We need the rod that carries disc-spring force to the tool clamp of a 25,000 rpm spindle, pulling with 2.14 kN and sliding 8.5 mm forward at each tool change. With the rod fully back, and measured from the spindle's nose face, a clamping cone with M8 thread takes its front end from 27 to 38 mm, a bush of 8.1 mm bore surrounds it from 38 to 66, a 10.5 mm passage follows to 76, and springs of 10.2 mm bore fill 76 to 218, where a cap with an M8 thread 14 mm deep seats against it. Cleaning air from a 1.5 mm jet must pass from the cap to the cone, the springs are greased, and 300 rods are needed yearly.

Guiding the springs and passing the bush ask for two diameters. The middle is 10.1 mm, which leaves the springs 0.05 mm all round, so they stay centred as the shaft spins. It starts 0.5 mm ahead of the stack and, at full stroke, stops 1 mm short of the bush. Both ends are 8 mm with M8 threads.

The cap seats on the step behind the guide. A relief there, 2 mm wide and 6.4 mm across, lets it screw fully home. That is the weakest section: 2,140 N / 25 mm² = 85 MPa.

A 3 mm bore runs right through for the air. It has four times the jet's area, so it does not throttle the flow.

Spring edges rub the guide at every change. The rod is turned in 42CrMo4 and gun-drilled, then induction-hardened to 55 HRC on the guide alone and ground. The threaded ends stay tough.

CAD program (build123d, mm):

```python
"""Drawbar. Hard and ground where it guides the disc springs; hollow for the cleaning air.
The solid rises from its front end at z = 0. Names that end in _Z are heights above the spindle's nose face, with the rod fully back."""

from build123d import *

ROD_D = 8
ROD_Z = 27
ROD_THREAD_L = 12
ROD_GUIDE_D = 10.1
ROD_BORE = 3
DISC_Z = 76
DISC_H = 142
PLUNGER_Z = DISC_Z + DISC_H
UP = (Align.CENTER, Align.CENTER, Align.MIN)


def section(outside, inside=()):
    """Half section of a round piece from its outside and inside, each as (diameter, height), rising."""
    inside = inside or [(0, outside[0][1]), (0, outside[-1][1])]
    with BuildSketch(Plane.XZ) as sketch:
        Polygon(*[(d / 2, z) for d, z in [*outside, *reversed(inside)]], align=None)
    return sketch.sketch


def outer(d, z0, z1, c=0.3):
    """A plain diameter with both ends chamfered."""
    return [(d - 2 * c, z0), (d, z0 + c), (d, z1 - c), (d - 2 * c, z1)]


def groove(d0, d1, z, width):
    revolve(section([(max(d0, d1), z), (max(d0, d1), z + width)], [(min(d0, d1), z), (min(d0, d1), z + width)]), Axis.Z, mode=Mode.SUBTRACT)


def pockets(places, d, z0, z1):
    """Flat-bottomed holes between two heights."""
    with Locations(*[(x, y, min(z0, z1)) for x, y in places]):
        Cylinder(d / 2, abs(z1 - z0), align=UP, mode=Mode.SUBTRACT)


RELIEF_W = 2
RELIEF_DEPTH = 0.8
ROD_GUIDE, ROD_NECK = DISC_Z - 0.5 - ROD_Z, PLUNGER_Z - ROD_Z
ROD_L = ROD_NECK + ROD_THREAD_L
ROD_OUT = [*outer(ROD_D, 0, ROD_L, 0.8)[:2], (ROD_D, ROD_GUIDE), *outer(ROD_GUIDE_D, ROD_GUIDE, ROD_NECK), (ROD_D, ROD_NECK), *outer(ROD_D, 0, ROD_L, 0.8)[2:]]

with BuildPart() as part:
    revolve(section(ROD_OUT), Axis.Z)
    groove(ROD_D - 2 * RELIEF_DEPTH, ROD_D + 1, ROD_NECK, RELIEF_W)
    pockets([(0, 0)], ROD_BORE, 0, ROD_L)

result = part.part
```
